To top up the cooling water, someone opens a round 100 mm hole in the body's flat roof. Please design its cover, one a year.

Datum: the hole's centre. The roof is 1.9 mm aluminium sheet, painted white. Two M5 nuts are pressed into it, 64 mm to the left and right. The roof's front edge is 80 mm ahead, and a bolted foot stands 95 mm behind. Nothing else is close.

The cover keeps out rain, dust and tools dropped by mistake; it need not seal against pressure, and the cap below does not touch it. People lean on the roof with bare arms, and take the cover off in the field with a hexagon key.

Nothing loads this cover but a hand, so a flat piece of the roof's own kind is enough: 1.9 mm 5052 aluminium, laser-cut and painted to match. The same metal also avoids corrosion between the two sheets in the rain.

It is 120 mm long and 152 mm wide. Fore and aft it laps the hole by 10 mm, and it ends 20 mm behind the roof's front edge. Sideways it is wider, because the screws are there: two 6 mm holes, 128 mm apart, each 12 mm from the edge.

The corners have a 40 mm radius. They still cover the hole, and leave no point to catch a sleeve. The piece is small enough to tumble after cutting, which takes the burr off all its edges at once. Two M5 button-head screws hold it; there is no hinge or gasket to wear.

The part in build123d (millimetres):

```python
"""Radiator lid."""

from build123d import *

T2 = 1.9
CLEAR = {3: 3.4, 4: 4.5, 5: 6, 6: 7, 8: 9, 10: 11, 12: 13, 16: 16.5, 20: 20.5}
SIDES = (-1, 1)
LID_HOLE = 100
LID_HOLES = 128


def holes(d, places):
    """Round holes in the open sketch."""
    with Locations(*places):
        Circle(d / 2, mode=Mode.SUBTRACT)


with BuildPart() as lid:
    with BuildSketch():
        RectangleRounded(LID_HOLE + 20, LID_HOLES + 24, 40)
        holes(CLEAR[5], [(0, s * LID_HOLES / 2) for s in SIDES])
    extrude(amount=T2)

result = lid.part
```
